A pair of rotors on a passenger drone needs a boom that can be taken off for transport. Measure outward from the end of the hull socket. The socket's bore is 50.6 mm and accepts 160 mm of the boom. A clamp collar grips the socket and the first 65 mm of boom outside it; its M6 locking screw enters level, 33 mm inside the socket.

The rotor axis is at 910 mm. A two-part motor mount grips the boom with 14 mm wide jaws, centred 80 mm either side of that axis, and two 6 mm dowels enter from above and below, 80 mm inboard of it. Each motor's controller sends two 16 mm² power leads and a signal cable into the boom, one set from above and one from below, centred 640 mm out. A rubber grommet lines each entry, and a clamped rubber boot covers both. The rotors lift 1,000 N together. Rain and spray are normal. We need 120 a year.

At the socket's end, 1,000 N on a 910 mm lever makes 910 N·m. The boom is 7075-T6 drawn tube, ground to 50.5 mm so it slides in with 0.1 mm of play. With a 3.25 mm wall its section modulus is 5,360 mm³, so the stress is 170 MPa, about a third of yield. The rotor end rises 26 mm by bending.

A plain round tube also serves as the cable duct. Two slots, 48 × 20 mm, let the leads in above and below. They cut the most stressed fibres, but the lever there is only about 284 mm, and the nominal stress is about 100 MPa.

The locking hole is in one side, level, where lift bending is least. One upright 6.2 mm hole takes both dowels. The tube is 1,159 mm long and ends 2 mm beyond the mount. Black anodising protects it.

CAD program (build123d, mm):

```python
"""Middle arm. x runs outward from its inner end, 160 mm inside the socket; z is up."""

import math
from build123d import *

SIDES = (-1, 1)  # port, starboard
FORE = (-1, 0, 0)


def sin(angle):
    return math.sin(math.radians(angle))


def cos(angle):
    return math.cos(math.radians(angle))


def tan(angle):
    return math.tan(math.radians(angle))


ARM_D = 50.5
ARM_WALL = 3.25
ARM_TIP = 89
ARM_INSERT = {"nose": 180, "middle": 160, "tail": 170}  # a shorter arm bottoms in a longer one's socket before it can be locked
SOCKET_D = 60
SOCKET_WALL = 5.04
SOCKET_BORE = 50.6
BUNG_ROOM = 6
SLEEVE_D, SLEEVE_WALL, SLEEVE_FROM, SLEEVE_TO = 66.675, 3.25, 80, 260
SOCKET_SCREWS = (110, 180)
PLATE_T = 3.04
SHELF_T = 1.9
HUB_HALF = SLEEVE_D / 2 + PLATE_T
LONGERON_H = 76.2
ROWS = ("nose", "middle", "tail")  # the tail pair brings the centre of lift over the seat
ARM_Z = {"nose": 612, "middle": 1245}
ARM_Z["tail"] = ARM_Z["middle"] - 2 * HUB_HALF - LONGERON_H
REACH = {"nose": 1130, "middle": 1385, "tail": 1235}  # from the hub's apex to the motors
SOCKET_TO = {"nose": 535, "middle": 475, "tail": 475}
COLLAR_BAND = 33
JAW_X = 80
LEAD_SLOT = (-270, 48, 20)
RAIL_Y, TUBE, KEEL_H, BEAM_WALL, STOUT_WALL = 200, 25.4, 101.6, 2, 2.5
FLOOR_Z, BOW_KNEE, STERN_KNEE, RISE = 460, -840, 300, 35
KEEL_Z, SPAN = FLOOR_Z - KEEL_H / 2, 2 * RAIL_Y - TUBE
LONGERON_Z = ARM_Z["middle"] - HUB_HALF - LONGERON_H / 2
LONGERON_UNDER, LONGERON_END = LONGERON_Z - LONGERON_H / 2, 1330
POST_X, POST_LEAN, STERN_POST_X = 225, 13, 700
LONGERON_X = POST_X + (LONGERON_Z - FLOOR_Z) * tan(POST_LEAN) - TUBE / 2
STERN_POST_Z = KEEL_Z + (STERN_POST_X - STERN_KNEE) * tan(RISE) + KEEL_H / 2 / cos(RISE)
FLOOR_BEAMS = (-790, -345, 55, 180)
FLOOR_SCREW_Y = 150
SMALL_TUBE, TUBE_VENT = 19.05, 4
RIVET_NUTS = {4: (6, 2), 6: (9, 2.5), 8: (11, 3.1)}
BELT_Y = 60
PANEL_SCREWS = (110, 340, 570)  # along the posts
SKID_D = 38.1
SKID_LEAN = 36
SKID_BEND = 64
STRUT_D, STRUT_WALL, BOW_SLEEVE_D, BOW_SLEEVE_L, STERN_SLEEVE_D, LEG_PLAY = 34.925, 4.5, 50.8, 165, 44.45, 0.5
BOW_CLIMB = sin(SKID_BEND) * cos(SKID_LEAN)
BOW_SLANT = math.degrees(math.acos(BOW_CLIMB))
STERN_MOUTH, STERN_TOP, STERN_SLEEVE_L, STRUT_INSERT = 386, 770, 235, 80
STERN_LEG = STERN_MOUTH - 3
LEG_SCREWS = (25, 55)  # from each end of a strut
MODULE = (140, 176, 300)  # standing, sockets on top
MODULE_Y = 95.5
BAR_END = 11
PACKS = [(MODULE[2], MODULE[0]), (2 * MODULE[0], MODULE[2])]  # length and height of what each tray holds
CHOCK_L, CHOCK_PAD_T = SPAN - 8, 4
CHOCK_X = [(length + SMALL_TUBE) / 2 + 0.8 * CHOCK_PAD_T for length, _ in PACKS]
PEDESTAL = (203.2, 101.6)
PEDESTAL_T = 1.6
PANEL_Z = 700
BOX_TUBES = {
    "keel_beam": (TUBE, KEEL_H, 3.1, STERN_KNEE - BOW_KNEE, RISE / 2, -RISE / 2),
    "bow_beam": (TUBE, KEEL_H, STOUT_WALL, (ARM_Z["nose"] - HUB_HALF - KEEL_Z) / sin(RISE), RISE / 2, RISE - 90),
    "stern_beam": (TUBE, KEEL_H, BEAM_WALL, (ARM_Z["tail"] - HUB_HALF - KEEL_Z) / sin(RISE), RISE / 2, RISE - 90),
    "longeron": (TUBE, LONGERON_H, STOUT_WALL, LONGERON_END - LONGERON_X, POST_LEAN, 0),
    "main_post": (TUBE, TUBE, RIVET_NUTS[4][1], (LONGERON_UNDER - FLOOR_Z) / cos(POST_LEAN), -POST_LEAN, -POST_LEAN),
    "stern_post": (TUBE, TUBE, 2, LONGERON_UNDER - STERN_POST_Z, -RISE, 0),
    "floor_beam": (TUBE, TUBE, RIVET_NUTS[6][1], SPAN, 0, 0),
    "shoulder_beam": (TUBE, TUBE, RIVET_NUTS[8][1], SPAN, 0, 0),
    "cross_tube": (TUBE, TUBE, 1.5, SPAN, 0, 0),
    "hub_web": (TUBE, SLEEVE_D, 3.1, 100, 0, 0),
    "floor_joist": (SMALL_TUBE, SMALL_TUBE, 2, FLOOR_BEAMS[1] - FLOOR_BEAMS[0] - TUBE, 0, 0),
    "battery_chock": (SMALL_TUBE, SMALL_TUBE, RIVET_NUTS[6][1], CHOCK_L, 0, 0),
    "battery_beam": (TUBE, TUBE, 2, 2 * CHOCK_X[1] + 2 * BAR_END, 0, 0),
    "pedestal": (PEDESTAL[1], PEDESTAL[0], PEDESTAL_T, PANEL_Z - FLOOR_Z - SHELF_T, 0, 0),
}
SOCKET_ROWS = {"nose_socket": "nose", "upper_socket": "middle", "tail_socket": "tail"}
ROUND_TUBES = {
    "arm_sleeve": (SLEEVE_D, SLEEVE_WALL, SLEEVE_TO - SLEEVE_FROM, 0),
    **{name: (SOCKET_D, SOCKET_WALL, SOCKET_TO[row] - SLEEVE_FROM, 0) for name, row in SOCKET_ROWS.items()},
    **{f"{row}_arm": (ARM_D, ARM_WALL, REACH[row] + ARM_TIP - SOCKET_TO[row] + ARM_INSERT[row], 0) for row in ROWS},
    "bow_sleeve": (BOW_SLEEVE_D, (BOW_SLEEVE_D - SKID_D - LEG_PLAY) / 2, BOW_SLEEVE_L, -BOW_SLANT),
    "stern_sleeve": (STERN_SLEEVE_D, (STERN_SLEEVE_D - STRUT_D - LEG_PLAY) / 2, STERN_SLEEVE_L, 0),
    "leg_strut": (STRUT_D, STRUT_WALL, STERN_TOP - STERN_LEG + STRUT_INSERT, 0),
}


def rod(start, direction, d, length):
    return Solid.make_cylinder(d / 2, length, Plane(tuple(start), z_dir=tuple(direction)))


def tube_holes(name):
    """Holes drilled down into a tube: place along it, diameter, kind. Closed tubes are vented for welding."""
    for_nuts = lambda thread, *places: [(x, RIVET_NUTS[thread][0], "sunk") for x in places]
    across = lambda y: [BOX_TUBES[name][3] / 2 + side * y for side in SIDES]
    if name.endswith("_arm"):
        return [(ROUND_TUBES[name][2] - ARM_TIP - JAW_X, 6.2, "through")]
    if name == "battery_beam":
        return [(x, 7, "through") for x in across(CHOCK_X[1])]
    if name in SOCKET_ROWS:
        return [(r - SLEEVE_FROM, 5, "tapped") for r in SOCKET_SCREWS]
    if name in ("cross_tube", "stern_post", "floor_joist", "bow_beam", "stern_beam"):
        return [(x, TUBE_VENT, "plain") for x in ((40,) if name == "bow_beam" else (50, BOX_TUBES[name][3] - 50 - 50 * (name == "stern_beam")))]
    if name in (nutted := {"floor_beam": (6, FLOOR_SCREW_Y), "shoulder_beam": (8, BELT_Y), "battery_chock": (6, MODULE_Y)}):
        return for_nuts(nutted[name][0], *across(nutted[name][1]))
    return {
        "arm_sleeve": [(r - SLEEVE_FROM, 5.5, "plain") for r in SOCKET_SCREWS],
        "main_post": for_nuts(4, *PANEL_SCREWS),
        "stern_sleeve": [(STERN_SLEEVE_L - x, 6.6, "plain") for x in LEG_SCREWS],
        "leg_strut": [(x, 6, "tapped") for end in LEG_SCREWS for x in (end, ROUND_TUBES["leg_strut"][2] - end)],
    }.get(name, [])


def locking_holes(name):
    """The locking screw's hole lies level, where lift doesn't stress the tube: start, direction, diameter, depth."""
    d, wall, length, _ = ROUND_TUBES[name]
    if name in SOCKET_ROWS:
        side = 1 if SOCKET_ROWS[name] == "nose" else -1
        return [((length - COLLAR_BAND, side * (d / 2 + 1), 0), (0, -side, 0), 6.2, wall + 2)]
    if name.endswith("_arm"):
        return [((ARM_INSERT[name.removesuffix("_arm")] - COLLAR_BAND, d / 2 + 1, 0), (0, -1, 0), 6.2, wall + 2)]
    return []


def socket_depth(name):
    return ARM_INSERT[SOCKET_ROWS[name]] + BUNG_ROOM


name = "middle_arm"

d, wall, length, bevel = ROUND_TUBES[name]
with BuildPart() as part:
    with BuildSketch(Plane.YZ):
        Circle(d / 2)
        Circle(d / 2 - wall, mode=Mode.SUBTRACT)
    extrude(amount=length + d)
    split(bisect_by=Plane((length, 0, 0), z_dir=(-1, 0, tan(bevel))))
    for x, hole, kind in tube_holes(name):
        add(rod((x, 0, d), (0, 0, -1), hole, 2 * d if kind == "through" else d), mode=Mode.SUBTRACT)
    for hole in locking_holes(name):
        add(rod(*hole), mode=Mode.SUBTRACT)
    if name in SOCKET_ROWS:
        add(rod((length, 0, 0), FORE, SOCKET_BORE, socket_depth(name)), mode=Mode.SUBTRACT)
    if name.endswith("_arm"):  # the controllers' leads go in above and below
        with BuildSketch(), Locations((length - ARM_TIP + LEAD_SLOT[0], 0)):
            SlotOverall(*LEAD_SLOT[1:])
        extrude(amount=d, both=True, mode=Mode.SUBTRACT)

result = part.part
```
